Background: a choke smooths the rectified mains, 280 V, in a 2.5 kW supply. This is the main part of its core; a flat steel bar closes it.

What it must do:
- Give about 2 mH, within a quarter, with a coil of 40 turns.
- Carry 11 A DC with 360 Hz ripple, well below saturation.
- Pass through the coil's bobbin: bore 41.2 × 56.2 mm, length 58.5 mm, end cheeks 76 mm wide.
- Meet the closing bar, 120 × 20 × 55 mm, flat on its 120 × 55 mm face.
- Stand with that bar under a strap with 122 × 57 mm of room inside, 100 mm high in all.
- Work in moving air at up to 45 °C.

300 are needed a year.

At 360 Hz, thin silicon steel is the right core: 0.5 mm sheets of M400-50A, about 107 of them for the bar's 55 mm depth, as coating and air take 3% of the stack. At this volume the one outline is laser-cut, not stamped, and the stack is bonded and varnished.

The middle leg is 40 mm wide, 0.6 mm clear of the bobbin on each side. Its flux splits in two, so the outer legs and the back are 20 mm. The windows are 20 × 60 mm, which passes the 76 mm cheeks and leaves 1.5 mm of end play. Overall it is 120 × 80 mm, and with the bar 100 mm high.

The gap sets the inductance. Making the middle leg 2.5 mm shorter gives µ0 × 40² × 0.0022 / 0.0025 = 1.77 mH before fringing. The field that bulges out round the gap raises this by a factor of about 1 + 2.5 / √2200 × ln(2 × 60 / 2.5) = 1.21, to 2.1 mH. A 2 mm gap would give 2.2 × 1.17 = 2.6 mH, 0.1 mH over the 2.5 mH allowed. At 11 A the flux density is µ0 × 40 × 11 / 0.0025 = 0.22 T in the gap and, with the fringing, 0.27 T in the leg, far from saturation. The outer legs touch the bar, so it sits firmly.

The model, in build123d:

```python
"""E stack."""

from build123d import *

CORE_L, CORE_H, CORE_DEPTH = 120, 100, 55
STEEL_LEG = 40
STEEL_WINDOW = (20, 60)
STEEL_GAP = 2.5


def grid(dx, dy, nx=2, ny=2, at=(0, 0)):
    return [(at[0] + (i - (nx - 1) / 2) * dx, at[1] + (j - (ny - 1) / 2) * dy) for j in range(ny) for i in range(nx)]


ON = (Align.CENTER, Align.CENTER, Align.MIN)
width = CORE_L
height = CORE_H - STEEL_LEG / 2
leg = STEEL_LEG
window = STEEL_WINDOW
gap = STEEL_GAP
depth = CORE_DEPTH

with BuildPart() as core:
    Box(width, depth, height, align=ON)
    with Locations(grid(leg + window[0], 0, 2, 1)):
        Box(window[0], depth, window[1], align=ON, mode=Mode.SUBTRACT)
    if gap:
        Box(leg, depth, gap, align=ON, mode=Mode.SUBTRACT)

result = core.part
```
